An action camera of 150 g is strapped on top of a quadcopter's camera cage, and this part gives the strap something to pull against on each side. It sits on the outside of a 2 mm cage plate, on two M3 screws 24.7 mm apart, under washers 7.5 mm in diameter. Between the screws the cage plate's edge dips for 17 mm, to 5.5 mm below the line through the screws. A strap 16 mm wide and 2 mm thick must pass through that dip and round this part. In a jolt of 100 m/s² the camera pulls with 15 N, shared by the two sides. We build 400 frames a year with two in each, so 800.

About 8 N on a 24.7 mm span is a light load, so the strap's passage decides the shape. The part is a link routed from 2.5 mm laminate of T300 carbon weave, with ends of 4 mm radius round 3.2 mm holes.

Between the ends its lower edge is cut up to 0.5 mm below the screw line, which leaves a bar 4.5 mm deep. The opening down to the dip is then 5 mm in the middle, enough to thread a 2 mm strap by hand. A straight link as deep as its ends would leave only 1.5 mm.

Taken as a simple beam with the load in the middle, the bar has 8 × 24.7 / 4 = 49 N mm on a section of 2.5 x 4.5 mm, or about 6 MPa. The waist's corners have 4 mm radii.

The model, in CadQuery:

```python
"""Strap plate. Bridges the dip in a camera plate; an action camera's strap goes under it."""

import math
import cadquery as cq

M3_CLEAR = 3.2
STRAP_T = 2.5

BROW_BAR = (57, 48)
REAR_BAR = (34, 39)
STRAP_R = 4
STRAP_W = 4.5
STRAP_SPAN = math.dist(BROW_BAR, REAR_BAR)

STRAP_HOLES = [(0, 0), (STRAP_SPAN, 0)]

# The waist's corners, and where its edges run tangent onto the bosses
waist_x, waist_y = 1.5 * STRAP_R, STRAP_R - STRAP_W
angle = math.atan2(waist_y, waist_x) - math.acos(STRAP_R / math.hypot(waist_x, waist_y))
tangent_x, tangent_y = STRAP_R * math.cos(angle), STRAP_R * math.sin(angle)

link = (
    cq.Workplane("XY")
    .moveTo(0, STRAP_R)
    .lineTo(STRAP_SPAN, STRAP_R)
    .threePointArc((STRAP_SPAN + STRAP_R, 0), (STRAP_SPAN - tangent_x, tangent_y))
    .lineTo(STRAP_SPAN - waist_x, waist_y)
    .lineTo(waist_x, waist_y)
    .lineTo(tangent_x, tangent_y)
    .threePointArc((-STRAP_R, 0), (0, STRAP_R))
    .close()
    .extrude(STRAP_T)
)
link = link.edges("|Z").filter(lambda e: abs(e.Center().y - waist_y) < 0.01).fillet(4)
link = (
    link.faces(">Z")
    .workplane(origin=(0, 0, 0))
    .pushPoints(STRAP_HOLES)
    .hole(M3_CLEAR)
)

result = link
```
